Six upright pivots on a folding rover, for arms and steering, each turn on a steel pin in two plain bearings. Design that bearing once for all of them; the single vehicle takes twelve.

- Pin: 15.94 mm, hardened and tempered steel.
- Housing: aluminium, reamed to 20 mm; the shallowest is 15.3 mm deep.
- Between the housing's face and the lug beside it there are 1.6 mm, which must carry the vertical load and leave about 0.1 mm of play.
- Worst radial load: a wheel load of 864 N at 344 mm, over bearing centres 42 mm apart, gives 7.1 kN. A blow on a wheel makes about 11 kN for a moment, at rest.
- Motion: slow swings of up to 180 degrees, at most 60 degrees a second, greased at assembly.
- Dry ground, 5 to 35 °C.

At 7.1 kN on 16 x 15 mm the pressure is 30 MPa, and 46 MPa for a moment under a blow. Phosphor bronze bears both, with slow movement and grease. Turning gives bore, body and flange from one bar.

The body is 15 mm long, to suit the shallowest housing. Its outside is 20.06 mm for a press fit. Pressing closes the bore by about 0.04 mm, so I turn it to 16.04 mm and it ends at 16.00, with 0.06 mm of running play on the pin.

A 26 mm flange, 1.5 mm thick, fills the gap to the lug and leaves the 0.1 mm asked for. It keeps aluminium from rubbing on aluminium and carries the vertical load. Chamfers of 0.4 mm lead the bush into its housing and the pin into the bush.

CAD program (FreeCAD, mm):

```python
"""Pivot bush."""

import FreeCAD as App
import Part
from FreeCAD import Vector

LEAD_IN = 0.4
PRESS = 0.06
BUSH = (16, 20, 15, 26)
CLOSE_IN = 0.04  # a bush's bore shrinks by this much when it is pressed in
FLANGE_T = 1.5


def outline(points):
    corners = [Vector(x, 0, z) for x, z in points]
    return Part.Face(Part.makePolygon(corners + corners[:1]))


def bush_profile(bore, outside, length, flange):
    """The flange stands on z = 0, the body points down."""
    r, R, c = (bore + CLOSE_IN) / 2, (outside + PRESS) / 2, LEAD_IN
    return [(r + c, -length), (R - c, -length), (R, c - length), (R, 0), (flange / 2, 0), (flange / 2, FLANGE_T), (r + c, FLANGE_T), (r, FLANGE_T - c), (r, c - length)]


profile = bush_profile(*BUSH)

result = outline(profile).revolve(Vector(0, 0, 0), Vector(0, 0, 1), 360)
Part.show(result)
```
